A robot's face shows two eyes and a smile as 17 blue dots. This part brings the light from a flat LED board to a dark visor and holds the board. From the head's centre, x sideways, z up: five dots an eye at x = ±52 + 11k, z = 20 - 8|k|, with k from -2 to 2; the smile at (0, -68), (±11, -66), (±22, -61) and (±31, -54).

The visor is a ball's shell about the same centre, 126.6 mm in inner and 128.6 mm in outer radius, with 8 mm holes drilled straight back at the dots. The board's front face lies 85.6 mm ahead of the centre, its LEDs stand up to 2.5 mm high, and it has 3.2 mm holes at (0, -26) and (±48, -26). The visor is the only support. 150 a year.

Seventeen rods of different lengths, all placed to match one board, are best made as one piece. Resin printing gives clear, tinted rods without a mould, which 150 a year would hardly repay.

The rods are 6.8 mm thick, so each has 0.6 mm all round in its 8 mm hole and all of them enter together. They run from about 17 to 37 mm long and end on a ball 0.2 mm outside the visor, so the dots stand just proud of it. A 2 mm plate joins them, 3 mm ahead of the board, which clears the LEDs.

Three posts, 12 mm thick, reach forward to within 0.1 mm of the visor's inside and are bonded there. Towards the board they narrow to 6.4 mm and bridge the 3 mm gap. Blind holes of 2.3 mm, 10 mm deep, take 2.9 mm tapping screws, so the board can be changed.

CAD program (FreeCAD, mm):

```python
"""Light guide. Seventeen rods on a plate reach through the visor. Its three posts are bonded to the visor, and take the screws of the board.
The origin is the head's centre; here x runs sideways, y up and z ahead, so the brief's z is y."""

import FreeCAD as App
import Part
from FreeCAD import Vector

BOND = 0.2
HEAD_R = 133
HEAD_WALL = 2
VISOR_WALL = 2
EYE_X = 52
EYE_Z = 20
EYE_STEP = (11, 8)
ROD_D = 6.8
SMILE = [(0, -68), (11, -66), (22, -61), (31, -54)]
DOTS = [(side * EYE_X + k * EYE_STEP[0], EYE_Z - abs(k) * EYE_STEP[1]) for side in (-1, 1) for k in range(-2, 3)] \
    + [(-x, z) for x, z in SMILE[:0:-1]] + SMILE
PILOT = 2.3
BOARD_T = 1.6
FACE_BOARD = [(80, 30), (80, -34), (56, -34), (42, -75)]
FACE_DEPTH = 84
FACE_SCREWS = [(-48, -26), (0, -26), (48, -26)]
GUIDE_GAP = 3


def both_sides(half):
    """A closed outline from its right half."""
    return [*half, *((-x, y) for x, y in half[::-1] if x)]


BAND_R = HEAD_R - HEAD_WALL - BOND
VISOR_R = BAND_R - HEAD_WALL - BOND


def face_plate(z, thickness):
    points = [Vector(x, y, z) for x, y in both_sides(FACE_BOARD)[::-1]]
    outline = Part.makePolygon(points + points[:1])
    plate = Part.Face(outline).extrude(Vector(0, 0, thickness))
    corners = [e for e in plate.Edges if e.BoundBox.ZLength > thickness / 2]
    return plate.makeFillet(4, corners)


back = FACE_DEPTH + BOARD_T + GUIDE_GAP
posts = []
for x, y in FACE_SCREWS:
    posts.append(Part.makeCylinder(3.2, GUIDE_GAP, Vector(x, y, back - GUIDE_GAP)))
    posts.append(Part.makeCylinder(6, 50, Vector(x, y, back)))
guide = face_plate(back, 2).multiFuse(posts)
guide = guide.common(Part.makeSphere(VISOR_R - VISOR_WALL - 0.1))

rods = [Part.makeCylinder(ROD_D / 2, 50, Vector(x, y, back)) for x, y in DOTS]
guide = guide.multiFuse(rods)
guide = guide.common(Part.makeSphere(VISOR_R + 0.2))

for x, y in FACE_SCREWS:
    guide = guide.cut(Part.makeCylinder(PILOT / 2, 10, Vector(x, y, back - GUIDE_GAP)))

result = guide.removeSplitter()
Part.show(result)
```
